Inside a projector, a mains power supply hangs from the case, with a low-voltage circuit board below it; this piece separates the two, is earthed, and carries the board. Measured from the middle of the fixing plane, with z negative downward, the supply fills 101.6 × 50.8 mm from z = −1 to −28. Four case posts for 2.9 mm tapping screws end on the plane at (±61.5, ±18). The board's holes lie at (±44, −16) and (±44, 19), and it needs 17 mm of free height above it for its parts. Mains and output leads pass each end at y = 15.5, z = −16.5, in grommets for a 10 mm hole in 1 mm sheet. An earth terminal for M4 is needed. Cooling air must still reach the supply. 50,000 are made yearly.

An earthed barrier has to conduct, so this is a U of 1 mm galvanised steel, stamped and bent, with two feet that screw to the posts.

It is 110 mm wide and 33 mm deep outside. That leaves 3.2 mm beside the supply at each end and 4 mm below it.

For air, the web has 28 holes of 6 mm, about 790 mm² together, and each end wall a 26 × 21 mm opening. Beside each opening a 10 mm hole takes the lead's grommet.

Four 4.2 mm holes in the web take self-clinching standoffs for the board. They are 18 mm long and 1 mm of that sits in the sheet, which gives the 17 mm asked for. A 4 mm hole in one foot, midway between its screws, takes a clinched M4 earth stud.

The blank is tumbled after stamping, because cables pass its edges.

The model, in OpenSCAD:

```openscad
// Shield.

$fn = 96;
eps = 0.01;

screw_hole = 3.4;
shield_size = [110, 50, 33];
shield_t = 1;
grommet_at = [15.5, -shield_size[2] / 2];
grommet_d = 10;
shield_holes = [for (x = [-61.5, 61.5], y = [-18, 18]) [x, y]];
standoff_holes = [for (x = [-44, 44], y = [-16, 19]) [x, y]];
earth_x = -61.5;
bend_r = 1.5;

w = shield_size[0];
d = shield_size[1];
h = shield_size[2];
x_out = w / 2;
x_foot = w / 2 + 12.5;

// Bend centres, shared by the inside and outside of each bend
x_web_bend = x_out - shield_t - bend_r;
z_web_bend = shield_t - h + bend_r;
x_foot_bend = x_out + bend_r;
z_foot_bend = -shield_t - bend_r;

function arc(c, r, from, to, n = $fn / 4) =
    [for (i = [0 : n]) let (a = from + (to - from) * i / n) c + r * [cos(a), sin(a)]];

// Bent sheet: a channel with a foot along each side
module profile() {
    r_in = bend_r;
    r_out = bend_r + shield_t;

    polygon(concat(
        [[-x_foot, 0]],
        arc([-x_foot_bend, z_foot_bend], r_out, 90, 0),
        arc([-x_web_bend, z_web_bend], r_in, 180, 270),
        arc([x_web_bend, z_web_bend], r_in, 270, 360),
        arc([x_foot_bend, z_foot_bend], r_out, 180, 90),
        [[x_foot, 0], [x_foot, -shield_t]],
        arc([x_foot_bend, z_foot_bend], r_in, 90, 180),
        arc([x_web_bend, z_web_bend], r_out, 360, 270),
        arc([-x_web_bend, z_web_bend], r_out, 270, 180),
        arc([-x_foot_bend, z_foot_bend], r_in, 0, 90),
        [[-x_foot, -shield_t]]
    ));
}

// Hole through a horizontal sheet whose underside is at z
module sheet_hole(at, z, diameter) {
    translate([at[0], at[1], z - eps])
        cylinder(d = diameter, h = shield_t + 2 * eps);
}

module shield() {
    difference() {
        translate([0, d / 2, 0])
            rotate([90, 0, 0])
                linear_extrude(d)
                    profile();

        // Vents and standoff holes in the web
        for (x = [-30 : 10 : 30], y = [-15 : 10 : 15])
            sheet_hole([x, y], -h, 6);
        for (p = standoff_holes)
            sheet_hole(p, -h, 4.2);

        // Window and grommet hole through both walls
        translate([-w / 2 - eps, 0, 0])
            rotate([90, 0, 90])
                linear_extrude(w + 2 * eps) {
                    translate([-7, -h / 2])
                        offset(r = 2) offset(delta = -2)
                            square([26, 21], center = true);
                    translate(grommet_at)
                        circle(d = grommet_d);
                }

        // Screw and earth holes in the feet
        for (p = shield_holes)
            sheet_hole(p, -shield_t, screw_hole);
        sheet_hole([earth_x, 0], -shield_t, 4);
    }
}

shield();
```
